This cover carries the camera of a 27 g indoor racing quadcopter and takes its crashes: 10 N on the roof or on the lens. With X forward, Z up and the origin on the floor under the centre, it stands on 2.4 mm posts at (18.4, 0) and (0, ±18.4), with tops at Z 22.1, and is held by M1.2 screws with 3.4 mm heads; it must stay clear in plan of four ducts of 17.8 mm radius at (±23, ±23). The lens axis rises forward at 20° through (1.3, 0, 37.4); measured from there, the camera's 10 mm bezel has its rear face 4.2 mm ahead, its 10.4 mm square holder, centred on the axis, runs from 0.75 to 5.2 mm behind, and its 12.8 x 14 mm board has its back 6 mm behind and its top edge 8.15 mm above the axis. A 1.13 mm aerial cable passes upright at (-8.3, -5.7, 43.6), plugs behind the camera must stay within reach, and the tool for 20,000 a year may have two slides.

The camera has to go in without tools and stay put when the lens is hit, so the cover must flex and spring back. I injection mould it in polypropylene with a 0.75 mm wall.

The back is open. The camera slides in from there, its bezel passing a 10.1 mm opening, and the plugs stay within reach. Two 0.4 mm beads snap in behind the bezel and take a push on the lens. A hook overlaps the top of the camera's board by 0.6 mm and stops it backing out.

Three legs run down between the ducts, about 3 mm clear of their lips in plan, to 0.8 mm thick feet with 1.4 mm screw holes. The side walls spread into the side legs, with a rib under each, to carry a knock on the roof down to the posts.

One core forms the whole underside. The two slides form the lens opening with its hood and lower lip. An open eye at the back grips the aerial cable, which is pushed in from behind.

The model, in FreeCAD:

```python
"""Canopy."""

import FreeCAD as App
import Part
from FreeCAD import Vector
from math import acos, atan2, cos, degrees, hypot, radians, sin, sqrt, tan

WALL = 0.9  # webs and ribs
DRAFT = 1
ARM = 65 / 2
SEAM_W, SEAM_H = 0.3, 0.06  # a fine seam crosses each side leg
PATTERN = 26
POST_R = PATTERN / sqrt(2)
SEAT_Z = 19.1
FLANGE_UNDER = 0.9
FLANGE_OVER = 1.3
BOARD_T = 0.8
BOARD_Z = SEAT_Z + FLANGE_UNDER
BOARD_TOP = BOARD_Z + BOARD_T
FOOT_Z = BOARD_TOP + FLANGE_OVER
HEAD_D = 3.4
SCREW_D = 1.2
TILT = radians(20)
CAMERA = App.Placement(Vector(1.3, 0, 37.4), App.Rotation(Vector(0, 1, 0), Vector(-sin(TILT), 0, cos(TILT)), Vector(cos(TILT), 0, sin(TILT)), "ZXY"))  # front of the housing, on the lens axis
SHELL = 0.75
HOUSING_TOP, HOUSING_W, HOUSING_DEEP, HOUSING_FRONT = 9, 15, 6, 3.9
SIDE_TOP, FLARE, TOE = 47.5, (8.4, 32), 12.4  # the side walls run past the roof, start to spread, and meet the legs
HOUSING_BACK = [(-7.6, 44.7), (-5.3, 34), (-4.3, 34), (-3.1, 32.1), (-2.7, 29)]  # x, z of the open back
DECK_Z, KNEE_Z = 27.7, 25.7
SHOE_IN, FOOT_R, FOOT_T = 14.8, 2.4, 0.8
ARCH, KNEE, HEEL = (7, 5.8), (4.4, 13.4), (-2.85, 12)  # corners of the deck's left half
PEAK, NOTCH, NOSE_TIP, SHOULDER = (6.4, 2.6, 31), (6.6, 5.5, DECK_Z), (13.6, 1.2, DECK_Z), (3.9, 11.8, DECK_Z)  # corners of the facets
HEEL_RIB_X, HEEL_RIB = -2.45, [(8.1, 31), (9.6, 26), (15.2, 22.7), (15.2, 27.3), (11.5, 27.3), (9.3, 28.6)]  # y, z of the gusset under each side leg
RING_R, RING_L, HOOD_ANGLE = 6.3, 5.2, 80
BROW_H, BROW_L = 0.6, 2.2  # the hood turns up at its front
BEAD_H, BEAD_L, BEAD_ANGLE, BEAD_PLAY = 0.4, 2, 70, 0.05  # a bead in the hood and one in the lip snap behind the bezel, and take a knock on the lens
PAD_AT, PAD_L, PAD_H, PAD_T = (-4.4, 35.3), 2.2, 2.6, 0.15  # x, z of a low pad at the back of each side wall
HOOK_W, HOOK_L, BARB = 3.6, 1.5, 0.6
SHELF_W, SHELF_L, GUIDE_X, GUIDE_Z, CAMERA_PLAY = 6, 2.2, -2.2, 34.5, 0.05  # a shelf and two guides locate the camera
EYE = (-8.3, -5.7, 43.6)  # holds the aerial's cable
BEZEL_D = 10
BEZEL_BACK = 4.2
HOLDER_W = 10.4
SENSOR_TOP = HOUSING_TOP - SHELL - 0.1
COAX_D = 1.13


def slope(height, angle=DRAFT):
    return height * tan(radians(angle))


def mirrored(half):
    """A whole outline from its left half."""
    return [*half, *[(x, -y) for x, y in reversed(half)]]


def upright(half):
    """A whole section from its right half."""
    return [*half, *[(-x, y) for x, y in reversed(half)]]


def polygon(points):
    """A closed wire through corners."""
    corners = [Vector(p) for p in points]
    return Part.makePolygon(corners + corners[:1])


def prism(points, along):
    """A straight solid on a flat outline."""
    return Part.Face(polygon(points)).extrude(along)


def outline(half, *crown):
    """A closed wire from the runs of its left half, each straight through two points or round through three."""
    flip = lambda p: Vector(p.x, -p.y, p.z)
    start, end = half[0][0], half[-1][-1]
    right = [tuple(flip(p) for p in reversed(run)) for run in reversed(half)]
    runs = [(flip(start), *crown, start), *half, (end, flip(end)), *right]
    return Part.Wire([(Part.Arc(*run) if len(run) == 3 else Part.LineSegment(*run)).toShape() for run in runs])


def both_sides(shape):
    """A shape and its mirror image on the other side."""
    return [shape, shape.mirror(Vector(0, 0, 0), Vector(0, 1, 0))]


def each_leg(shape):
    """A shape on the front leg, repeated on all three."""
    return [shape.rotated(Vector(0, 0, 0), Vector(0, 0, 1), angle) for angle in (-90, 0, 90)]


def outward(start, end):
    """The normal of an edge of a counterclockwise outline."""
    return Vector(end.y - start.y, start.x - end.x, 0).normalize()


def inward(corner, before, after, inset):
    """A corner after the edges with these two normals move in by inset."""
    return corner - (before + after) * (inset / (1 + before.dot(after)))


def below(shape, at, up):
    """What lies under a plane."""
    block = Part.makeBox(100, 100, 100, Vector(-50, -50, 0))
    block.Placement = App.Placement(at, App.Rotation(Vector(0, 0, 1), up))
    return shape.cut(block).Solids[0]


def facet(*corners):
    """The plane through three corners, looking up."""
    a, b, c = map(Vector, corners)
    normal = (b - a).cross(c - a).normalize()
    return a, normal if normal.z > 0 else normal * -1


def hump(inset=0.0):
    """The faceted rise from the deck to the housing; with inset, the room under it."""
    flip = lambda p: (p[0], -p[1], p[2])
    crest, nose, side = (PEAK, flip(PEAK), (3, 0, PEAK[2] + 0.6)), (PEAK, flip(PEAK), NOSE_TIP), (PEAK, SHOULDER, (0, *SHOULDER[1:]))
    whole = []
    for flank, rear in (((PEAK, NOTCH, SHOULDER), 0), ((PEAK, NOTCH, NOSE_TIP), 3)):
        part = Part.makeBox(ARM, ARM, 8, Vector(rear, -ARM / 2, DECK_Z - 0.1 - 2 * inset))
        for corners in (crest, nose, side, map(flip, side), flank, map(flip, flank)):
            at, up = facet(*corners)
            part = below(part, at - up * inset, up)
        whole.append(part)
    return whole[0].fuse(whole[1]).removeSplitter()


def housing(inset=0.0):
    """The camera's housing, which flares into the side legs, run on past its open back; with inset, the room in it."""
    x = HOUSING_FRONT - inset
    top = Vector(x, HOUSING_W / 2 - 0.1 - inset, SIDE_TOP)
    waist = Vector(x, FLARE[0] - inset, FLARE[1] - inset / 4)
    toe = Vector(x, TOE - inset / 4, DECK_Z - 0.05 - inset)
    low = Vector(x, toe.y, DECK_Z - 1 - inset)
    side, chord = waist - top, toe - waist
    lean = side * (1 / side.Length) + chord * (1 / chord.Length)
    middle = waist + lean * (chord.dot(chord) / (2 * lean.dot(chord)))  # the flare starts in line with the wall
    box = Part.Face(outline([(top, waist), (waist, middle, toe), (toe, low)])).extrude(Vector(-ARM / 2, 0, 0))
    box = below(box, CAMERA.multVec(Vector(0, 0, -inset)), CAMERA.Rotation.multVec(Vector(0, 0, 1)))
    box = below(box, CAMERA.multVec(Vector(0, HOUSING_TOP - inset, 0)), CAMERA.Rotation.multVec(Vector(0, 1, 0)))
    if not inset:
        edges = []
        for e in box.Edges:
            at = CAMERA.inverse().multVec(e.CenterOfMass)
            roof = abs(at.y - HOUSING_TOP) < 0.001 and e.CenterOfMass.x > -10
            front = abs(at.z) < 0.001 and abs(at.x) > 5
            if roof or front:
                edges.append(e)
        box = box.makeFillet(0.7, edges)
    return box


def side_marks():
    """The pad at the back of each side wall, and the seam across each side leg."""
    (x, z), (waist, height) = PAD_AT, FLARE
    wall = lambda up: waist + (HOUSING_W / 2 - 0.1 - waist) * (z + up - height) / (SIDE_TOP - height)
    pad = prism([(x + PAD_L / 2, wall(up) + out, z + up) for out, up in ((-0.3, -PAD_H / 2), (PAD_T, -PAD_H / 2), (PAD_T, PAD_H / 2), (-0.3, PAD_H / 2))],
                Vector(-2 * PAD_L, 0, 0))
    seam = Part.makeBox(KNEE[0] - HEEL[0] - 0.6, SEAM_W, 2 * SEAM_H, Vector(HEEL[0] + 0.3, TOE + SEAM_W / 2, DECK_Z - SEAM_H))
    return both_sides(pad) + both_sides(seam)


def under_legs():
    """The arches under the deck."""
    under = DECK_Z - SHELL
    arch = prism([(x, -ARM, z) for x, z in upright([(SHOE_IN + slope(5), FOOT_Z - 1), (SHOE_IN, under)])], Vector(0, 2 * ARM, 0))
    arch = arch.makeFillet(1.2, [e for e in arch.Edges if e.CenterOfMass.z > under - 0.01 and abs(e.CenterOfMass.x) > SHOE_IN - 0.01])
    room = arch.common(arch.rotated(Vector(0, 0, 0), Vector(0, 0, 1), 90))
    # each leg's end is cored out between its cheeks
    height = under - FOOT_Z + 0.4
    low = [Vector(x, y, FOOT_Z - 1) for x, y in mirrored([(POST_R - HEAD_D / 2 - 0.1 - SHELL, 1.7), (SHOE_IN - 2, 2.1)])]
    normals = [outward(a, b) for a, b in zip(low, low[1:] + low[:1])]
    high = [inward(p, normals[i - 1], normals[i], slope(height)) + Vector(0, 0, height) for i, p in enumerate(low)]
    core = Part.makeLoft([polygon(low), polygon(high)], True, True)
    return room.fuse(each_leg(core)).removeSplitter()


def behind_canopy():
    """All that lies behind the housing's open back."""
    (x, _), (_, top) = HOUSING_BACK[-1], HOUSING_BACK[0]
    back = [*HOUSING_BACK, (x - 0.05, FOOT_Z), (-ARM, FOOT_Z), (-ARM, top)]
    return prism([(x, -TOE - 0.1, z) for x, z in back], Vector(0, 2 * (TOE + 0.1), 0))


def touch(foot, corner, side):
    """The angle on a round foot at which a leg's edge from corner runs into it."""
    x, y = corner[0] - foot[0], corner[1] - foot[1]
    return degrees(atan2(y, x) + side * acos(FOOT_R / hypot(x, y)))


def legs(height, inset):
    """The outline of the three legs at a height, drawn in by inset."""
    out = lambda angle: Vector(cos(radians(angle)), sin(radians(angle)), 0)
    front, left, radius = Vector(POST_R, 0, height), Vector(0, POST_R, height), FOOT_R - inset
    arch, knee, heel = [Vector(x, y, height) for x, y in (ARCH, KNEE, HEEL)]
    start, end = touch((0, POST_R), KNEE, 1), touch((0, POST_R), HEEL, -1) + 360
    before, after = out(touch((POST_R, 0), ARCH, -1)), outward(arch, knee)
    arch_in, arch_out = arch - before * inset, arch - after * inset
    arch_middle = arch - (before + after).normalize() * inset
    knee = inward(knee, after, out(start), inset)
    heel = inward(heel, out(end), Vector(-1, 0, 0), inset)
    left_in, left_middle, left_out = [left + out(angle) * radius for angle in (start, (start + end) / 2, end)]
    return outline([(front + before * radius, arch_in), (arch_in, arch_middle, arch_out), (arch_out, knee), (knee, left_in),
                    (left_in, left_middle, left_out), (left_out, heel)], front + Vector(radius, 0, 0))


def round_lens(outline, angle, middle):
    """An outline of radii and heights, turned through angle about the lens axis; middle is 90 on top."""
    sector = Part.Face(polygon([(r, 0, h) for r, h in outline])).revolve(Vector(0, 0, 0), Vector(0, 0, 1), angle)
    sector = sector.rotated(Vector(0, 0, 0), Vector(0, 0, 1), middle - angle / 2)
    return sector.transformed(CAMERA.toMatrix())


outside, marks, inside = [hump(), housing()], side_marks(), [hump(SHELL), housing(SHELL), under_legs(), behind_canopy()]
bore, foot_top, wall_middle = BEZEL_D / 2 + CAMERA_PLAY, FOOT_Z + FOOT_T, housing(SHELL / 2)
face, crest = BEZEL_BACK - BEAD_PLAY, BEZEL_D / 2 - BEAD_H
bead = [(bore + 0.3, face - BEAD_L), (bore + 0.3, face), (crest, face), (crest, face - 0.2), (bore, face - BEAD_L)]
brow = [(RING_R - 0.3, RING_L - BROW_L), (RING_R, RING_L - BROW_L), (RING_R + BROW_H, RING_L - 0.5), (RING_R + BROW_H - 0.2, RING_L), (RING_R - 0.3, RING_L)]
guards = [round_lens(bead, BEAD_ANGLE, 90), round_lens(bead, BEAD_ANGLE, -90), round_lens(brow, HOOD_ANGLE, 90)]

# three legs; the hair's breadth at the foot gives the inner corners a radius to grow from
canopy = Part.makeLoft([legs(FOOT_Z, 0.001), legs(DECK_Z, slope(DECK_Z - FOOT_Z))], True, True)

# each leg rounds down to its foot
y = -2 * FOOT_R
start, end = Vector(POST_R - 0.2, y, KNEE_Z), Vector(SHOE_IN, y, DECK_Z + 0.02)
chord = end - start
sagitta = 4 - sqrt(4 ** 2 - (chord.Length / 2) ** 2)
middle = (start + end) * 0.5 + Vector(chord.z, 0, -chord.x).normalize() * sagitta
rest = Part.makePolygon([end, Vector(ARM, y, DECK_Z + 0.02), Vector(ARM, y, foot_top), Vector(POST_R + 0.1, y, foot_top), start])
knee = Part.Face(Part.Wire([Part.Arc(start, middle, end).toShape(), *rest.Edges])).extrude(Vector(0, 4 * FOOT_R, 0))
knee = knee.fuse([
    Part.makeCone(HEAD_D / 2 + 0.1, HEAD_D / 2 + 0.1 + slope(6), 6, Vector(POST_R, 0, foot_top)),
    Part.makeCylinder(SCREW_D / 2 + 0.1, 4 * FOOT_T, Vector(POST_R, 0, foot_top - 2 * FOOT_T)),
]).removeSplitter()
canopy = canopy.cut(each_leg(knee)).removeSplitter()

canopy = canopy.fuse(outside).removeSplitter()
canopy = canopy.fuse(marks).removeSplitter()
for room in inside:
    canopy = canopy.cut(room).removeSplitter()

rib = prism([(HEEL_RIB_X, y, z) for y, z in HEEL_RIB], Vector(WALL, 0, 0))
canopy = canopy.fuse(both_sides(rib)).removeSplitter()

# lip under the lens and hood over it
ring = [(bore, -0.3), (RING_R + 0.1, -0.3), (RING_R, RING_L - 0.2), (RING_R - 0.2, RING_L), (bore + 0.45, RING_L), (bore + 0.04, BEZEL_BACK - BEAD_PLAY)]
canopy = canopy.fuse([round_lens(ring, 180, -90), round_lens(ring, HOOD_ANGLE, 90)]).removeSplitter()
canopy = canopy.fuse(guards).removeSplitter()
opening = Part.makeCylinder(bore, 2 * SHELL, Vector(0, 0, -2 * SHELL))
canopy = canopy.cut(opening.transformed(CAMERA.toMatrix())).removeSplitter()

# hook behind the camera's board
roof, catch, tip = HOUSING_TOP - SHELL, -HOUSING_DEEP, SENSOR_TOP - BARB  # its face leans, and wedges out the play
hook = [(catch + 1, HOUSING_TOP - 0.1), (catch - HOOK_L, HOUSING_TOP - 0.1), (catch - HOOK_L, roof + 0.1), (catch - 0.45, tip), (catch - 0.2, tip),
        (catch + 0.05, roof + 0.05), (catch + 1, roof + 0.05)]
hook = prism([(-HOOK_W / 2, up, out) for out, up in hook], Vector(HOOK_W, 0, 0)).transformed(CAMERA.toMatrix())

# shelf under the camera's holder
shelf = Part.makeBox(SHELF_W, SHELL, SHELF_L + SHELL / 2, Vector(-SHELF_W / 2, -HOLDER_W / 2 - CAMERA_PLAY - SHELL, -SHELF_L - SHELL))
shelf = shelf.transformed(CAMERA.toMatrix())

# guides beside it
inner = HOLDER_W / 2 + CAMERA_PLAY
guide = [(inner + 0.6, GUIDE_Z), (HOUSING_W, GUIDE_Z), (HOUSING_W, SIDE_TOP), (inner - 0.05, SIDE_TOP), (inner + 0.05, GUIDE_Z + 2)]
guide = prism([(GUIDE_X - SHELL / 2, y, z) for y, z in guide], Vector(SHELL, 0, 0)).common(wall_middle)

# open eye for the aerial
eye = Part.makeBox(3, COAX_D + 2 * SHELL, SHELL, Vector(0.4 - 3 / 2, -COAX_D / 2 - SHELL, -SHELL / 2))
eye = eye.makeFillet(0.6, [e for e in eye.Edges if abs(e.CenterOfMass.z) < 0.01])
eye = eye.cut([
    Part.makeCylinder(COAX_D / 2 - 0.02, SHELL, Vector(0, 0, -SHELL / 2)),
    Part.makeBox(2, COAX_D - 0.25, SHELL, Vector(-2, -(COAX_D - 0.25) / 2, -SHELL / 2)),
]).translated(Vector(EYE))

for part in (hook, shelf, *both_sides(guide), eye):
    canopy = canopy.fuse(part).removeSplitter()

result = canopy
Part.show(result)
```
